- Shelf for the battery of a racing quadcopter. x forward and y left, from the craft's centre.
- Battery on top: 70 x 33 x 22, 112 g, centred at x -14, on 3 mm of rubber, 66 x 28. The screw head of the post at (-26, 0) lies under it, in a 7 mm hole through the rubber's lower 2 mm; the upper 1 mm is whole and keeps the head from the cells. A 15 mm strap at x -11 goes round battery and shelf, and must not creep along.
- Posts below, M3: (23, ±11.8), (-26, 0) and (-67, 0). A camera ramp is screwed on over the front pair.
- Two upright frames below enter from underneath with tabs 5 x 1.5 at x -57, y ±11.75.
- An antenna bracket stands on the tail, with M3 screws at x -67 and -59 on the centre line.
- A radio receiver, 15 x 20, is taped underneath at x -38.
- Landings at 20 g. Circuit boards lie below, so no conducting plate, and carbon fibre cannot be cut here.
- One per craft, 2,000 a year.

Phenolic laminate insulates and routs cleanly, so the shelf is a flat plate with every hole cut in one go.

The battery decides the thickness. At 20 g it weighs 0.112 x 196 = 22 N. Taken at the middle of the 49 mm between the front and middle posts, that is 22 x 49 / 4 = 270 N mm. The plate is 33 mm wide there: 33 x 1.5² / 6 = 12.4 mm³, so 22 MPa at 1.5 mm.

At the strap the edges step in by 2.5 mm, to the battery's own width. The strap then runs straight down the battery's sides, and the shoulders, 18 mm apart at the notch's floor, stop a 15 mm strap from creeping.

Behind, the plate narrows to 22 mm at x -79, enough for the bracket. The tab slots are 1.6 wide and 6.2 long with round ends, so that square tabs enter without filing.

The part in CadQuery (millimetres):

```python
"""Upper deck."""

import cadquery as cq

M3_CLEAR = 3.2
PLATE_T = 1.5
UPPER_DECK = [(-79, 11, 3), (-66, 15.5, 6), (-28, 16.5, 3), (-25, 19, 1.5), (-21, 19, 1.5), (-20, 16.5, 1.2), (-2, 16.5, 1.2), (-1, 19, 1.5), (8, 19, 4), (27.5, 15.5, 3)]
REAR_POST_X = -26
TAIL_POST_X = -67
TAIL_Y = 11  # inner face
TAB_W = 5
TAB_PLAY = 0.1
TOP_TABS = (-57,)
HUB_POST = (23, 11.8)  # the left front post
MAST_BOLTS = (TAIL_POST_X, -59)


def outline(corners):
    """A plate from corners (x, y, radius)."""
    plate = cq.Workplane("XY").polyline([c[:2] for c in corners]).close().extrude(PLATE_T)
    for x, y, radius in corners:
        plate = plate.edges(cq.selectors.NearestToPointSelector((x, y, PLATE_T / 2))).fillet(radius)
    return plate


def both_sides(half):
    """Points of one side, followed by their mirror images."""
    return [*half, *[(p[0], -p[1], *p[2:]) for p in reversed(half)]]


DECK_POSTS = both_sides([HUB_POST])


def tab_slots(tabs):
    return (
        cq.Workplane("XY")
        .pushPoints(both_sides([(x, TAIL_Y + PLATE_T / 2) for x in tabs]))
        .slot2D(TAB_W - 4 * TAB_PLAY + PLATE_T + TAB_PLAY, PLATE_T + TAB_PLAY)
        .extrude(PLATE_T)
    )


holes = (
    cq.Workplane("XY")
    .pushPoints([*DECK_POSTS, (REAR_POST_X, 0), *[(x, 0) for x in MAST_BOLTS]])
    .circle(M3_CLEAR / 2)
    .extrude(PLATE_T)
)

result = outline(both_sides(UPPER_DECK)).cut(holes).cut(tab_slots(TOP_TABS))
```
